- Vertical carriage between the guides and the spindle holder of a wafer grinder.
- Datum: the ball nut's centre; x across, z up. The guide blocks and the nut's bracket share one rear plane, 50 mm in front of the nut's centre.
- Four size 30 blocks, 60 × 98 mm, at x ±110, z −177 and 73; M8 threads on a 40 × 40 mm square.
- Nut bracket: four M8 threads at x ±32, z ±11.
- Dog for the position sensors, on the right edge (x 158): two M4 screws at z ±8, 11 mm in front of the rear plane.
- Spindle holder on the front: flange 316 mm wide, z −227 to 103, M10 screws at x ±146, z −167, −107, −17 and 43; 10 mm dowels at (−146, −137) and (146, −47).
- Oil must reach each block at z −135 or 31, and the nut, from one 4 mm hose above.
- Loads: head of about 160 kg, centred at most 202 mm in front of the rear plane; 300 N upward, up to 300 mm in front of it; screw thrust 3.4 kN, 10 kN at peak.
- Lifted from above in assembly. 50 a year.

A plain plate does this job: C45, 316 × 350 × 30 mm, as wide as the holder's flange and just high enough for the blocks. It is sawn from bright flat and milled, and both faces are ground, because they set how the spindle stands to the rails.

The screw holds the head's 1.6 kN from 50 mm behind the plate, which gives 1600 × 252 / 250 = 1.6 kN on each pair of blocks. If the wheel runs onto something at the peak thrust of 10 kN, its edge is pushed up with 11.6 kN, 300 mm in front of the rear plane, and each pair takes (11600 × 350 − 1600 × 252) / 250 = 14.6 kN. Even that bends the plate with only about 14600 × 125 / (316 × 30² / 6) = 39 MPa, and C45 yields at some 300 MPa, so the plate is sized by its holes. Block and bracket screws go in from the front, where the holder lies. Their heads therefore sink in counterbores 18 mm deep, which leave 12 mm under each head. The holder's M10 threads run right through.

Oil runs inside the plate, with no pipes between the moving parts. Two 4.2 mm ways follow the rails and a third crosses at the nut, all 8 mm from the rear face. They are gun-drilled from the edges. Each outlet is tapped M4 for a metering screw. An M12 thread in the top edge takes an eye bolt.

CAD program (build123d, mm):

```python
"""Z plate.

The origin is in the middle of the grinding wheel's face, 252 in front of the ball nut's centre and 417 below it.
x runs to the right, y to the rear, z up.
"""

import math
from typing import NamedTuple
from build123d import *

X, Y, Z = Vector(1, 0, 0), Vector(0, 1, 0), Vector(0, 0, 1)


def both(half, middle=0):
    return middle - half, middle + half


def span(size, middle=0):
    return both(size / 2, middle)


def mid(ends):
    return (ends[0] + ends[1]) / 2


def grid(xs, ys, zs):
    """Every point of the given x, y and z; each is one number or several."""
    xs, ys, zs = (v if isinstance(v, (tuple, list, range)) else [v] for v in (xs, ys, zs))
    return [Vector(x, y, z) for x in xs for y in ys for z in zs]


def seen_from(place, point):
    """A point of a module, in the frame that the module stands in."""
    return (place * Pos(point)).position


class Screws(NamedTuple):
    """A pattern of screws: where their threads begin, the way they point, and what their heads clamp."""

    at: list
    way: Vector
    d: float
    length: float
    grip: float
    standard: str = "ISO4762"

    def on(self, *places):
        return self._replace(at=[seen_from(place, p) for place in places for p in self.at], way=seen_from(places[0], self.way) - places[0].position)


BUTTON = "ISO7380"
SET = "ISO4026"
PITCH = {3: 0.5, 4: 0.7, 5: 0.8, 6: 1, 8: 1.25, 10: 1.5, 12: 1.75, 16: 2, 20: 2.5}
CLEARANCE = {3: 3.4, 4: 4.5, 5: 5.5, 6: 6.6, 8: 9, 10: 11, 16: 17.5}
CAP_HEAD = {3: (5.5, 2.5, 6.5), 4: (7, 3, 8), 5: (8.5, 4, 10), 6: (10, 5, 11), 8: (13, 6, 15), 10: (16, 8, 18), 16: (24, 14, 26)}  # head, key, counterbore
SMALL_PORT_D = 5
EYE_D = 12
EYE_DEPTH = 22
COLUMN_Y = (1025, 1330)
PAD = 5
Y_STROKE = 430
Z_STROKE = 120
RAIL_X = 110
RAIL_W = 28
RAIL_PITCH = 80
RAIL_END = 20
BLOCK_H = 45
BLOCK_HOLES = 40
SEAT, FLOOR, TROUGH_X, CARRIAGE_X = -5, 45, 70, 158
CARRIAGE = SEAT - BLOCK_H
NUT_L = 40
NUT_FLANGE = 10
CAP_T = 8
BUFFER_T = 8
HOUSING_L = 105
TAIL_T = 24
OVERTRAVEL, DOG_L, HOME_SENSOR = 2, 30, -30  # from the stroke's ends to the buffers; the limit sensors trip half way
NUT_HOME = -(CAP_T + BUFFER_T + OVERTRAVEL + NUT_L / 2)
SENSOR_X = CARRIAGE_X + 1
OIL_Y = CARRIAGE - 8
OIL_WAY_D = 4.2
OIL_PORT = 42
JET_L = 4
RESTRICTOR_D = 4
LOAD_Y = 250
WHEEL_OFFSET, WHEEL_Z = 98, 1015
SPINDLE_Y = LOAD_Y + Y_STROKE + WHEEL_OFFSET
HEAD = Pos(0, SPINDLE_Y, WHEEL_Z)
HOLDER_FLANGE_T = 25
PLATE_T, PLATE_Z = 30, (190, 540)
PLATE_Y = (COLUMN_Y[0] - BLOCK_H - PLATE_T - SPINDLE_Y, COLUMN_Y[0] - BLOCK_H - SPINDLE_Y)
HOLDER_DOWEL_D, HOLDER_DOWELS = 10, [Vector(-146, PLATE_Y[0], 280), Vector(146, PLATE_Y[0], 370)]


class Feed(NamedTuple):
    """One feed axis: where it lies, where its rails begin, and where nut, blocks and the carriage's motor end stand as drawn."""

    place: Location
    stroke: float
    rail_start: float
    rail_holes: int
    nut: float
    blocks: tuple
    end: float

    @property
    def rail(self):
        return self.rail_start, self.rail_start + 2 * RAIL_END + (self.rail_holes - 1) * RAIL_PITCH

    @property
    def tail(self):
        return NUT_HOME - self.stroke - NUT_L / 2 - NUT_FLANGE - OVERTRAVEL - BUFFER_T

    @property
    def sensors(self):
        beyond = (DOG_L + OVERTRAVEL) / 2
        return [self.place * Pos(SENSOR_X, SEAT, NUT_HOME + z) for z in (beyond, HOME_SENSOR, -self.stroke - beyond)]

    def at(self, z):
        return self.place * Pos(0, 0, z)

    def rail_screws(self, xs=both(RAIL_X)):
        return Screws(grid(xs, SEAT, [self.rail_start + RAIL_END + k * RAIL_PITCH for k in range(self.rail_holes)]), Y, 8, 30, 14)

    def block_places(self):
        """The blocks of a rail turn their oil ports toward each other."""
        return [self.place * Pos(x, 0, z) * Rot(0, turn, 0) for x in both(RAIL_X) for z, turn in zip(self.blocks, (0, 180))]

    def pads(self):
        """(x range, level, z range) of the seats for rails, sensors, drive housing and tail support."""
        return [*((span(RAIL_W + 14, x), SEAT, self.rail) for x in both(RAIL_X)),
                *((span(28, SENSOR_X), SEAT, zs) for zs in (span(36, NUT_HOME - self.stroke - 12), span(80, NUT_HOME))),
                *((both(TROUGH_X - PAD), FLOOR, zs) for zs in ((0, HOUSING_L), (self.tail - TAIL_T - PAD, self.tail + PAD)))]

    def oil_points(self):
        """Where oil leaves the carriage for the four blocks and the nut."""
        return grid(both(RAIL_X), CARRIAGE, (self.blocks[0] + OIL_PORT, self.blocks[1] - OIL_PORT)) + [Vector(0, CARRIAGE, self.nut)]

    def oil_mouths(self):
        """Of the ways along both rails and of the one across them; the first takes the hose, the others are plugged."""
        return [*(self.place * Pos(x, OIL_Y, self.end) for x in both(RAIL_X)), self.place * Pos(-CARRIAGE_X, OIL_Y, self.nut) * Rot(0, -90, 0)]


Z_DRIVE_Z = 1470
Z_FEED = Feed(Pos(0, COLUMN_Y[0] - SEAT, Z_DRIVE_Z), Z_STROKE, -410, 7, NUT_HOME, both(125, -90), WHEEL_Z + PLATE_Z[1] - Z_DRIVE_Z)
BLOCK_SCREWS = Screws(grid(span(BLOCK_HOLES), CARRIAGE, span(BLOCK_HOLES)), Y, 8, 20, 12)
OIL_PLUG = Screws([Vector(0, 0, 0)], -Z, SMALL_PORT_D, 6, 0, SET)
BRACKET_SCREWS = Screws(grid(both(32), CARRIAGE, both(11)), Y, 8, 25, 12)
DOG_SCREWS = Screws(grid(CARRIAGE_X, CARRIAGE - 11, both(8)), -X, 4, 8, 2, BUTTON)
HOLDER_SCREWS = Screws(grid(both(146), PLATE_Y[0], (250, 310, 400, 460)), Y, 10, 45, HOLDER_FLANGE_T)
ADD, CUT = Mode.ADD, Mode.SUBTRACT


def block(xs, ys, zs, mode=ADD):
    with Locations((mid(xs), mid(ys), mid(zs))):
        Box(*(abs(b - a) for a, b in (xs, ys, zs)), mode=mode)


def pointing(points, way):
    return [Location(Plane(Vector(p), z_dir=way)) for p in points]


def rods(points, way, d, length, mode=ADD):
    with Locations(*pointing(points, way)):
        Cylinder(d / 2, length, align=(Align.CENTER, Align.CENTER, Align.MIN), mode=mode)


def drill(points, way, d, depth):
    rods(points, way, d, depth, CUT)


def blind_thread(points, way, d, depth, pitch=None):
    """The core hole goes two pitches deeper than the tap."""
    pitch = pitch or PITCH[d]
    drill(points, way, d, depth)
    drill(points, way, round(d - pitch, 1), depth + math.ceil(2 * pitch))


def tap(screws, through=0):
    """Tapped holes: through so much metal, or blind, with room under the screw."""
    if through:
        drill(screws.at, screws.way, screws.d, through)
    else:
        blind_thread(screws.at, screws.way, screws.d, math.ceil(screws.length - screws.grip + 1.5 * PITCH[screws.d]))


def clear(screws, sunk=0):
    """Clearance holes, with counterbores if the heads are sunk."""
    drill(screws.at, -screws.way, CLEARANCE[screws.d], screws.grip)
    if sunk:
        drill([p - screws.way * screws.grip for p in screws.at], -screws.way, CAP_HEAD[screws.d][2], sunk)


def carriage_holes(feed, module, thick):
    """Holes for the blocks, the nut bracket and the dog, in a carriage of that module.
    Oil runs in along the left rail, crosses over the nut, and goes on along the right rail."""
    here = module.inverse()
    clear(BLOCK_SCREWS.on(*(here * place for place in feed.block_places())), sunk=thick - BLOCK_SCREWS.grip)
    clear(BRACKET_SCREWS.on(here * feed.at(feed.nut)), sunk=thick - BRACKET_SCREWS.grip)
    tap(DOG_SCREWS.on(here * feed.at(feed.nut)))
    along = feed.end - feed.blocks[0] - OIL_PORT
    for mouth, length in zip(feed.oil_mouths(), (along, along, CARRIAGE_X + RAIL_X)):
        with Locations(here * mouth):
            drill(OIL_PLUG.at, -Z, OIL_WAY_D, length + 3)
            tap(OIL_PLUG, through=8)
    with Locations(here * feed.place):
        blind_thread(feed.oil_points(), -Y, RESTRICTOR_D, JET_L + 1)


with BuildPart() as plate:
    block(both(CARRIAGE_X), PLATE_Y, PLATE_Z)
    carriage_holes(Z_FEED, HEAD, PLATE_T)
    tap(HOLDER_SCREWS, through=PLATE_T)
    drill(HOLDER_DOWELS, Y, HOLDER_DOWEL_D, PLATE_T)
    blind_thread([(0, mid(PLATE_Y), PLATE_Z[1])], -Z, EYE_D, EYE_DEPTH)

result = plate.part
```
